The part is the stiff front housing of a massage chair's back; leather and cushions go over it. Heights u run up the back, depths n forward, and y from the middle.

- Support: eight 16 mm posts with M5 threads end at n = 317.5, at y = ±183 and u = 580, 740, 860 and 1,120.
- Massage rollers come forward within y = ±100. They sweep from u = 515 to 1,131.
- Frame inside: its top tube reaches u = 1,208.5 at n = 210 to 240, y = ±205. Hoses run out to y = ±248.
- The rear shell's rim, 530 mm wide with its top at u = 1,199, lies at n = 140 and must be overlapped.
- Two 50 mm speakers sit behind the face at y = ±165, u = 1,000.
- Front face no further than n = 325.
- The reclined sitter presses with 800 N, spread over the posts.
- 200 a year, indoors.

A deep housing at 200 a year suits vacuum-formed ABS on a single tool. I use 6 mm sheet: the tool has about twice the area of its footprint, so the sheet thins to a wall of about 3 mm. It is blown up before the tool rises, or the front would stay much thicker than the sides. The tool has 3° of draft and a 24 mm rounded front edge, so that the shell releases and the leather isn't stretched over a sharp corner.

The tool is 553 mm wide at the rim, which clears the hoses. The rim runs back to n = 130, and so overlaps the rear shell by 10 mm. With both rims at n = 140, a slit of 11 mm at each side and 23 mm along the top would let fingers in from behind. The overlap alone doesn't fill that slit, so I ask the rear shell's designer for an outward flange at that shell's rim, 10 mm wide at the sides and 22 mm at the top, which leaves a gap of 1 mm. I ask the leather's designer to run it back to n = 130 too. The tool's top at u = 1,222.5 leaves about 8 mm over the frame's tube after draft. The front wall rests on the posts and ends at n = 320.5.

The roller opening is 240 mm wide, 20 mm more than the rollers need on each side, and ends at u = 1,170. It is open at the bottom, because the rollers swing below the shell's lower edge at u = 545.

Eight 5.5 mm holes take the post screws, about 100 N each. Two 25 mm holes let the speakers' sound through. How far the face gives between posts is to be tested.

The model, in FreeCAD:

```python
"""Bolster shell. x runs across (the brief's y), y up the back (u), and z forward from the rear shell's rim: z = 0 is n = 140."""

import math
import FreeCAD as App
import Part
from FreeCAD import Vector

RIGHT, LEFT = -1, 1  # the sitter's sides, as the sign of y
SIDES = (RIGHT, LEFT)
LEATHER = 1.5
ABS_WALL = 3
DRAFT = 3
POST_Y = 183
WING_POST_U = (740, 860)
SHELL_POST_U = (580, 1120)
POST_U = WING_POST_U + SHELL_POST_U
SHELL_N = 140
OVERLAP = 10  # this shell's rim lies so far behind the rear shell's
BOLSTER_N, BOLSTER_OPEN_U = 322, 545
BOLSTER = (276.5, 450, 1222.5, 55)  # half width, bottom, top and upper corner radius at the rim
BOLSTER_WINDOW = (120, 1170)  # half width and top of the opening that the rollers work through
SPEAKER_AT = (165, 1000)


def outline(bottom, grow, z):
    """A closed wire at height z, grown at the sides and the top, with its upper corners rounded."""
    x, y, r = BOLSTER[0] + grow, BOLSTER[2] + grow, BOLSTER[3] + grow
    k = r * (1 - math.sqrt(0.5))
    return Part.Wire([
        Part.LineSegment(Vector(-x, bottom, z), Vector(x, bottom, z)).toShape(),
        Part.LineSegment(Vector(x, bottom, z), Vector(x, y - r, z)).toShape(),
        Part.Arc(Vector(x, y - r, z), Vector(x - k, y - k, z), Vector(x - r, y, z)).toShape(),
        Part.LineSegment(Vector(x - r, y, z), Vector(r - x, y, z)).toShape(),
        Part.Arc(Vector(r - x, y, z), Vector(k - x, y - k, z), Vector(-x, y - r, z)).toShape(),
        Part.LineSegment(Vector(-x, y - r, z), Vector(-x, bottom, z)).toShape(),
    ])


def bolster_form(bottom, grow):
    """A forming tool's shape: an outline raised with draft, its top edge rounded except at the bottom end."""
    high = BOLSTER_N - SHELL_N - ABS_WALL - LEATHER + OVERLAP + grow
    inset = high * math.tan(math.radians(DRAFT))
    top = high - OVERLAP
    form = Part.makeLoft([outline(bottom, grow, -OVERLAP), outline(bottom, grow - inset, top)], True, True)
    rim = [e for e in form.Edges if e.CenterOfMass.z > top - 0.01 and e.CenterOfMass.y > bottom + 1]
    return form.makeFillet(24 + grow, rim)


BOLSTER_HOLES = [(s * POST_Y, u, 5.5) for s in SIDES for u in POST_U] + [(s * SPEAKER_AT[0], SPEAKER_AT[1], 25) for s in SIDES]
outside = bolster_form(BOLSTER_OPEN_U, ABS_WALL)
inside = bolster_form(BOLSTER[1], 0)

half, top = BOLSTER_WINDOW
low = BOLSTER_OPEN_U - 60
window = Part.makeBox(2 * half, top - low, 800, Vector(-half, low, -400))
window = window.makeFillet(30, [e for e in window.Edges if abs(e.CenterOfMass.z) < 1])

holes = [Part.makeCylinder(d / 2, 800, Vector(x, y, -400)) for x, y, d in BOLSTER_HOLES]

result = outside.cut(inside).cut(window)
for hole in holes:
    result = result.cut(hole)

Part.show(result)
```
